The last tilting joint of a robot wrist needs a housing that carries the tool's reducer and an oil-filled mitre gear pair. Origin where tilt axis (y) and tool axis (x) cross; mm.

- Tilt reducer: face y 46, register 124 × 3, ten M8 and two 8 mm pins on a 102 circle. Its fixed case, 156 across, starts at y 52.
- Opposite pivot: bearing 100 × 10, outer face y −76.
- Tool reducer: face x 140, flange 190, register 156 × 5, twelve M8 on 174.
- Two gears, 57 across, facing −y and +x. Each has a 62 × 17 bearing starting 43 from the origin, with shim, seal and circlip.
- Two end buffers, 40 across, seats at x 94, z ±76, M8, 30 kN.
- Zeroing gauge, M12 × 1, near z 88.
- Fixed cheeks at y ±78, rounded in front to 112 in radius about the tilt axis; the gauge's notch pin stands 3 out of the one at −78, at z 88. Fixed block behind, whose nose reaches x −118 and meets the buffers. Cheeks and block are cut back for the tool reducer's flange at both ends of the tilt.

The housing tilts ±126°. The load holds 798 N m on it; the drive peaks at 2,225 N m. Splashes. 1,000 a year.

Three machined sides round a closed oil room, at the end of a long arm, call for a light cored casting: A356, sand cast and treated to T6.

The body is 144 mm high and rounded behind to 72 mm from the tilt axis, well clear of the fixed block. At the pivot it ends 2 mm short of the cheek, and a ring groove 5 mm deep lets the notch pin pass. Toward the tool it opens into a round flange of 190 mm, the size of the reducer.

Each gear goes in from outside. Its seat opens to 58 mm, just over the gear's 57 mm, and the same bore takes the seal. Beyond it lie the 62 mm bearing seat with room for the shim, and a circlip groove. The two bores also carry the core.

The reducers' M8 threads are long, because they bite into aluminium: 22 mm at the tilt reducer, and about 20 mm, or 2.5 diameters, at the tool's. The program asks for 25 mm there, but the flange is no thicker than that 20, so these holes come out behind it, clear of the oil room. The pins' holes are reamed in the register's setting. Filler and drain, M16 × 1.5, lie opposite each other at top and bottom. Solid bosses back the buffers.

CAD program (build123d, mm):

```python
"""Swing housing. A5 is the tilt axis, and A6 the tool axis."""

import math
from functools import cache
from typing import NamedTuple
from build123d import *

FLANGE_L = 230
X, Y, Z = Vector(1, 0, 0), Vector(0, 1, 0), Vector(0, 0, 1)
STOCK = 3  # on the cast faces that are machined
LEAD_IN = 0.5
PRESS = 0.01  # how much the seats of bearings are under size (M6)
PITCH = {3: 0.5, 4: 0.7, 5: 0.8, 6: 1, 8: 1.25, 10: 1.5, 12: 1.75, 16: 2, 20: 2.5, 24: 3}
TAP_DRILL = {3: 2.5, 4: 3.3, 5: 4.2, 6: 5, 8: 6.8, 10: 8.5, 12: 10.2, 16: 14, 20: 17.5, 24: 21}


class Seat(NamedTuple):
    """A round machined face or bore. at: the middle of its floor; out: toward the tool; core: what is already open."""

    at: Vector
    out: Vector
    d: float
    height: float
    core: float = 0
    lead_in: float = 0  # the height of the chamfered mouth, if it has one
    chamfer: float = LEAD_IN


class Groove(NamedTuple):
    """A circlip's groove in a bore."""

    at: Vector
    out: Vector
    d: float
    height: float


class Pad(NamedTuple):
    """A flat machined face, length along the x of facing(at, out)."""

    at: Vector
    out: Vector
    length: float
    width: float
    height: float


class Drilled(NamedTuple):
    """A drilled hole. at: its mouth; depth: of the full diameter; tap, thread: size and length of its thread."""

    at: Vector
    out: Vector
    d: float
    depth: float
    tap: int = 0
    thread: float = 0
    reamed: bool = False
    pitch: float = 0  # if it isn't the coarse one


def tapped(at, out, size, thread, pitch=0):
    return Drilled(Vector(at), out, size - pitch if pitch else TAP_DRILL[size], thread + math.ceil(3 * (pitch or PITCH[size])), size, thread, pitch=pitch)


def polar(radius, angle):
    return radius * math.cos(math.radians(angle)), radius * math.sin(math.radians(angle))


def evenly(count, start=0):
    return [start + 360 * k / count for k in range(count)]


def facing(at, out, x_dir=None):
    """The plane through at whose normal is out."""
    out = Vector(out).normalized()
    x_dir = Vector(x_dir) if x_dir is not None else Y if abs(out.X) > 0.9 else X
    return Plane(origin=at, x_dir=x_dir - out * x_dir.dot(out), z_dir=out)


def ring_of(plane, radius, angles):
    return [plane.from_local_coords((*polar(radius, a), 0)) for a in angles]


def point(frame, *xyz):
    return (frame * Pos(*xyz)).position if xyz else frame.position


def way(frame, *xyz):
    return point(frame, *xyz) - frame.position


def outline(plane, corners):
    """A polygon; a third number rounds that corner."""
    with BuildSketch(plane) as sketch:
        flat = [c[:2] for c in corners]
        anticlockwise = sum(a[0] * b[1] - a[1] * b[0] for a, b in zip(flat, flat[1:] + flat[:1])) > 0
        Polygon(*(flat if anticlockwise else flat[::-1]), align=None)
        for u, v, radius in (c for c in corners if len(c) == 3):
            fillet(sketch.vertices().sort_by_distance((u, v, 0))[0], radius)
    return sketch.sketch


def circle(plane, d, bore=0, flat=0):
    """A disc or ring; flat: the distance of a driving flat from the axis, toward +x."""
    with BuildSketch(plane) as sketch:
        Circle(d / 2)
        if bore:
            Circle(bore / 2, mode=Mode.SUBTRACT)
        if flat:
            with Locations((flat + d / 2, 0)):
                Rectangle(d, d, mode=Mode.SUBTRACT)
    return sketch.sketch


def oblong(plane, u0, u1, v0, v1, radius=0):
    return outline(plane, [(u, v, radius) if radius else (u, v) for u, v in ((u0, v0), (u1, v0), (u1, v1), (u0, v1))])


def boss(plane, d, start, end, mode=Mode.ADD, bore=0, flat=0):
    """A cylinder along the plane's normal."""
    extrude(circle(plane.offset(start), d, bore, flat), end - start, dir=plane.z_dir, mode=mode)


def turned(profile, plane=Plane.XY, mode=Mode.ADD):
    """Revolves (radius, height) corners about the plane's normal."""
    section = Plane(origin=plane.origin, x_dir=plane.x_dir, z_dir=-plane.y_dir)
    revolve(outline(section, profile), Axis(plane.origin, plane.z_dir), mode=mode)


@cache
def cut_shape(kind, *sizes):
    """What a seat, groove, pad or hole takes away, about its own origin."""
    cut = kind(None, None, *sizes)
    with BuildPart() as tool:
        if kind is Drilled:
            r = cut.d / 2
            mouth = [(r, -cut.thread), (cut.tap / 2, -cut.thread), (cut.tap / 2, 1)] if cut.tap else [(r, 1)]
            turned([(0, -cut.depth - 0.3 * cut.d), (r, -cut.depth), *mouth, (0, 1)])
        elif kind is Pad:
            extrude(oblong(Plane.XY, -cut.length / 2, cut.length / 2, -cut.width / 2, cut.width / 2, 10), cut.height)
        elif kind is Seat and cut.lead_in:
            r = cut.d / 2
            turned([(0, 0), (r, 0), (r, cut.lead_in - cut.chamfer), (r + cut.chamfer + LEAD_IN, cut.lead_in + LEAD_IN), (0, cut.lead_in + LEAD_IN)])
        else:
            boss(Plane.XY, cut.d, 0, cut.height)
    return tool.part


def machine(cuts):
    """Takes the listed seats, faces and holes out of the part."""
    add([facing(cut.at, cut.out) * cut_shape(type(cut), *cut[2:]) for cut in cuts], clean=False, mode=Mode.SUBTRACT)


def side(y):
    """The plane at y on which x runs right and z up; its normal is -y."""
    return Plane.XZ.offset(-y)


def across(x):
    """The plane at x on which y runs right and z up."""
    return Plane.YZ.offset(x)


class WristReducer(NamedTuple):
    """A coaxial cycloidal reducer with a hollow input. z runs from the case's back to the output face."""

    flange: float = 190
    flange_t: float = 16
    body: float = 156
    pilot: float = 3
    length: float = 66
    carrier: float = 124
    case_r: float = 87
    carrier_r: float = 51
    hub: float = 52


WRIST_REDUCER = WristReducer()
WRIST_BOLTS, WRIST_DOWELS = evenly(12), (75, 255)
DOWEL_D, DOWEL_L = 8, 20  # the pins in the tilt reducer's output
REGISTER = 5  # the depth of the register for the tool reducer's case


def dowel_holes(plane):
    """For the dowels of a wrist reducer whose output face lies on the plane."""
    return [Drilled(p, -plane.z_dir, DOWEL_D, DOWEL_L / 2 + 1, reamed=True) for p in ring_of(plane, WRIST_REDUCER.carrier_r, WRIST_DOWELS)]


WRIST_BUFFER_D = 40
WRIST_BUFFER_STUD = 8
GAUGE_REACH, NOTCH_D, NOTCH_HEAD = 36, 8, 1  # from a cartridge's seat to the tip of its pin, which the probe pushes 4 further
GAUGE_SPAN = GAUGE_REACH + 1 + NOTCH_HEAD
GAUGE_BOSS = 22


def gauge_hole(at, out, depth=GAUGE_REACH):
    return tapped(at, out, 12, min(14, depth), 1)._replace(depth=depth)


def notch_hole(gauge, zero=Location()):
    """Where the next link has its notch. zero: the place of the cartridge's link in that one, with their axis at 0."""
    return Drilled(point(zero, *(gauge.at - gauge.out * GAUGE_SPAN)), way(zero, *gauge.out), NOTCH_D, 8, reamed=True)


def gauge_seat(gauge):
    """The milled face under a cartridge."""
    return Seat(gauge.at, gauge.out, 29, STOCK + 1)


CHEEK_IN = 78
CHEEK_FLOOR = 96
BEARING_D, BEARING_W, BEARING_AT = 62, 17, 43  # 6305, behind each mitre gear
GEAR_ROOM = 58
SHIM_T = 1
SHIM_AT = BEARING_AT - SHIM_T
CIRCLIP_D = 65
CIRCLIP_GROOVE = 2.15
A5_DRIVE = facing((0, CHEEK_FLOOR + WRIST_REDUCER.flange_t, 0), -Y)
A5_FACE = A5_DRIVE.origin.Y - WRIST_REDUCER.length
SWING_SIDE, SWING_R, TOOL_FLANGE_T = -76, 72, 24
SWING_FRONT = FLANGE_L - TOOL_FLANGE_T - WRIST_REDUCER.length
A5_GAUGE = gauge_hole((0, GAUGE_SPAN + 2 - CHEEK_IN, 88), Y)
A5_NOTCH = notch_hole(A5_GAUGE)
A5_BUFFER_HOLES = [tapped((94, 0, s * 76), Z * s, WRIST_BUFFER_STUD, 14) for s in (1, -1)]
A5_CARRIER_HOLES = [tapped(p, Y, 8, 22) for p in ring_of(side(A5_FACE), WRIST_REDUCER.carrier_r, [a + 15 for a in WRIST_BOLTS[1:-1]])]
A6_CASE_HOLES = [tapped(p, X, 8, 25) for p in ring_of(across(SWING_FRONT), WRIST_REDUCER.case_r, WRIST_BOLTS)]
SWING_SHAFTS = [facing((0, 0, 0), -Y, X), facing((0, 0, 0), X, -Y)]
SWING_PORTS = [tapped((12, -8, s * SWING_R), Z * s, 16, 16, 1.5)._replace(depth=50) for s in (1, -1)]  # oil filler and drain
A5_DOWEL_HOLES = dowel_holes(Plane(A5_DRIVE.offset(WRIST_REDUCER.length).location * Rot(0, 0, 15)))
SWING_CUTS = [
    Seat(Vector(SWING_FRONT, 0, 0), X, WRIST_REDUCER.flange + 10, STOCK + 1, 110),
    Seat(Vector(SWING_FRONT - REGISTER, 0, 0), X, WRIST_REDUCER.body, REGISTER, 110, lead_in=REGISTER),
    Seat(Vector(0, A5_FACE, 0), Y, WRIST_REDUCER.carrier, 3, lead_in=3),
    Seat(Vector(0, SWING_SIDE + 10, 0), -Y, 100 - PRESS, 10, 52, lead_in=10),
    Seat(Vector(0, SWING_SIDE + 11, 0), -Y, 92, 1, 52),
    *(cut for plane in SWING_SHAFTS for cut in (
        Seat(plane.offset(SHIM_AT).origin, plane.z_dir, BEARING_D - PRESS, 26, 48),
        Seat(plane.offset(SHIM_AT - 26).origin, plane.z_dir, GEAR_ROOM, 26, 48, lead_in=26),
        Groove(plane.offset(BEARING_AT + BEARING_W).origin, plane.z_dir, CIRCLIP_D, CIRCLIP_GROOVE))),
    *A5_CARRIER_HOLES, *A6_CASE_HOLES, *SWING_PORTS, *A5_DOWEL_HOLES, *A5_BUFFER_HOLES, gauge_seat(A5_GAUGE), A5_GAUGE,
]


@cache
def swing_room():
    """The room of the last mitre pair, with its prints."""
    with BuildPart() as room:
        turned([(0, -33), (34, -33, 6), (34, 33, 3), (0, 33)], SWING_SHAFTS[0])
        boss(SWING_SHAFTS[0], GEAR_ROOM - 2 * STOCK, 0, 100)
        turned([(0, 0), (GEAR_ROOM / 2 - STOCK, 0), (GEAR_ROOM / 2 - STOCK, 66), (36, 66, 4), (38, 90, 20), (64, 125, 20), (66, SWING_FRONT + 25), (0, SWING_FRONT + 25)], Plane.YZ)
    return room.part


@cache
def cast_swing_housing():
    with BuildPart() as housing:
        extrude(outline(side(A5_FACE + 3), [(-SWING_R, -SWING_R, SWING_R - 1), (100, -SWING_R), (100, SWING_R), (-SWING_R, SWING_R, SWING_R - 1)]), A5_FACE + 3 - SWING_SIDE)
        fillet([edge for edge in housing.faces().sort_by(Axis.Y)[0].edges() if edge.center().X < 99], 16)
        turned([(0, -100), (110, -100), (110, 40, 60), (68, 100), (0, 100)], Plane.YZ, Mode.INTERSECT)
        turned([(0, 81), (70, 81, 6), (76, 116, 4), (WRIST_REDUCER.flange / 2, 122, 3), (WRIST_REDUCER.flange / 2, SWING_FRONT + STOCK), (0, SWING_FRONT + STOCK)], Plane.YZ)
        boss(side(SWING_SIDE + 5), 2 * A5_NOTCH.at.Z + 16, 0, 6, Mode.SUBTRACT, bore=2 * A5_NOTCH.at.Z - 16)  # the way of the notch pin
        extrude(outline(side(A5_GAUGE.at.Y - 1), [(-24, 52), (24, 52), (13, A5_GAUGE.at.Z + 13, 11), (-13, A5_GAUGE.at.Z + 13, 11)]), 29)
        boss(facing(A5_GAUGE.at, Y), GAUGE_BOSS, -2, STOCK)
        for hole in A5_BUFFER_HOLES:
            boss(facing(hole.at, hole.out), WRIST_BUFFER_D, -16, 0)
        add(swing_room(), mode=Mode.SUBTRACT)
    return housing.part


with BuildPart() as housing:
    add(cast_swing_housing())
    machine(SWING_CUTS)

result = housing.part
```
